We need a stiffener between a robot pedestal's upright tube and its floor plate, 800 a year at four per pedestal. The tube is 381 mm outside. The plate is 480 mm square and 20 mm thick, centred on the tube, so 49.5 mm of it projects at the middle of each side. One stiffener goes there on each side. The floor anchors sit near the corners, at 195 and 210 mm from the centre lines, and need room for a socket.

The worst load is a robot axis hitting its stop: 6.5 kN m of bending at the pedestal's foot. Assume two opposite stiffeners take all of it. Spatter and floor dirt collect here.

Eight hundred flat pieces a year suit laser cutting, so this is a plain S235 plate, 12 mm thick. It reaches 40 mm out, which leaves 9.5 mm of floor plate beyond its end. The weld needs that to turn round it, as a fillet of 4 mm throat has legs of 5.7 mm; a reach of 46 mm would leave only 3.5 mm. It rises 132 mm up the tube.

The inner corner is cut off, so the foot bears from 8 to 40 mm out, and its middle lies 24 mm from the tube. With the load there, two opposite gussets stand 429 mm apart, so each takes 6.5 kN m / 0.429 m = 15.2 kN. That bends the root by 0.36 kN m. The root is 124 mm high and its modulus is 12 × 124² / 6 = 30,800 mm³, which gives 12 MPa. That is little for S235.

The outer end is 10 mm high and the top 8 mm wide, because a sharp point would burn away in welding.

The tube's own weld to the floor plate runs through the inner corner, so a gusset with a square corner couldn't sit against both. The corner is therefore cut off by 8 × 8 mm. That clears a weld with legs of 5.7 mm, and the gusset's own welds then close the gap against dirt.

CAD program (CadQuery, mm):

```python
"""Gusset, drawn lying flat. The origin is the corner between tube and floor plate; x points out from the tube, y up along it."""

import cadquery as cq

BRACKET_T = 12

gusset = (
    cq.Workplane("XY")
    .polyline([(8, 0), (40, 0), (40, 10), (8, 132), (0, 132), (0, 8)])  # the cut corner clears the tube's weld
    .close()
    .extrude(BRACKET_T)
)

result = gusset
```
